The lever of a small toggle clamp is a pair of identical plates, 16,000 a year, each pulling with 874 N between two 3.95 mm pins 25.9 mm apart. At both pins the plate runs beside parts whose outer faces are 3.95 mm from the clamp's middle plane, and as it swings through 57° it passes over two rivet heads, 5.4 mm across and standing 1.0 mm out from those faces, which come between 10.5 and 19.4 mm from the lower pin. At full opening a fixed stop, 7.5 mm along from the lower pin, meets the rear edge of one plate 4.0 mm from the pins' line, with up to 170 N. The upper pin's grip allows 6.0 mm from the middle plane to the plate's outside there, and the clamp works in coolant mist.

The plate has to sit close to its neighbours at the pins and clear of the rivet heads between them. It therefore bows outward by 1.5 mm, from 7.6 to 22.2 mm along its length, and passes the heads with about 0.6 mm to spare. A straight plate set that much further out would put more bending into both pins.

The bow costs some strength. An 8.0 by 1.9 mm section sees 874 / 15.2 = 58 MPa of tension plus 874 × 1.5 / 4.81 = 272 MPa of bending, about 330 MPa in all. Half-hard 304 strip yields at 760 MPa and needs no coating against coolant. The bends are kept to 26° for that temper.

The ends are full rounds, and the 8.0 mm width puts the edge on the stop. The plate is symmetrical across its width, so one progressive die serves both sides, and the 4.0 mm holes are reamed after forming to hold their spacing.

The part in FreeCAD (millimetres):

```python
"""Lever cheek. Along x from the lever's pivot, inner face on z = 0."""

import math

import FreeCAD as App
import Part
from FreeCAD import Vector

LEVER_LENGTH = 25.9
SHEET = 1.9  # thickness of the strip
BEND_R = 1.9
PIN_HOLE = 4.0
CHEEK_WIDTH = 8.0
BOW, BOW_ANGLE = 1.5, 26  # the cheeks bow out round the rivet heads
BOW_FROM, BOW_TO = 7.6, 22.2  # from the lever's pivot


def tan(degrees):
    return math.tan(math.radians(degrees))


BOW_RUN = BOW / tan(BOW_ANGLE)


def cheek_line(z, shift):
    """One face of the strip with sharp bends, its slopes shifted towards the middle of the bow."""
    return [Vector(along, -CHEEK_WIDTH, z + across) for along, across in (
        (-CHEEK_WIDTH, 0),
        (BOW_FROM + shift, 0),
        (BOW_FROM + BOW_RUN + shift, BOW),
        (BOW_TO - BOW_RUN - shift, BOW),
        (BOW_TO - shift, 0),
        (LEVER_LENGTH + CHEEK_WIDTH, 0))]


def bend_edges(shape, heights):
    """The edges across the strip at these heights, without those at its ends."""
    return [e for e in shape.Edges
            if abs(e.CenterOfMass.y) < 1e-4
            and 0 < e.CenterOfMass.x < LEVER_LENGTH
            and any(abs(e.CenterOfMass.z - z) < 1e-4 for z in heights)]


# The strip runs past the rounded ends of the cheek
miter = SHEET / 2 * tan(BOW_ANGLE / 2)
inner = cheek_line(0, miter)
outer = cheek_line(SHEET, -miter)
section = Part.Face(Part.makePolygon(inner + outer[::-1] + inner[:1]))
strip = section.extrude(Vector(0, 2 * CHEEK_WIDTH, 0))
strip = strip.makeFillet(BEND_R + SHEET, bend_edges(strip, (0, SHEET + BOW)))
strip = strip.makeFillet(BEND_R, bend_edges(strip, (SHEET, BOW)))

# Outline with rounded ends
r = CHEEK_WIDTH / 2
z = -SHEET
outline = Part.Wire([
    Part.LineSegment(Vector(0, -r, z), Vector(LEVER_LENGTH, -r, z)).toShape(),
    Part.Arc(Vector(LEVER_LENGTH, -r, z), Vector(LEVER_LENGTH + r, 0, z), Vector(LEVER_LENGTH, r, z)).toShape(),
    Part.LineSegment(Vector(LEVER_LENGTH, r, z), Vector(0, r, z)).toShape(),
    Part.Arc(Vector(0, r, z), Vector(-r, 0, z), Vector(0, -r, z)).toShape(),
])
height = 3 * SHEET + BOW
cheek = strip.common(Part.Face(outline).extrude(Vector(0, 0, height)))

for x in (0, LEVER_LENGTH):
    cheek = cheek.cut(Part.makeCylinder(PIN_HOLE / 2, height, Vector(x, 0, z)))

result = cheek
Part.show(result)
```
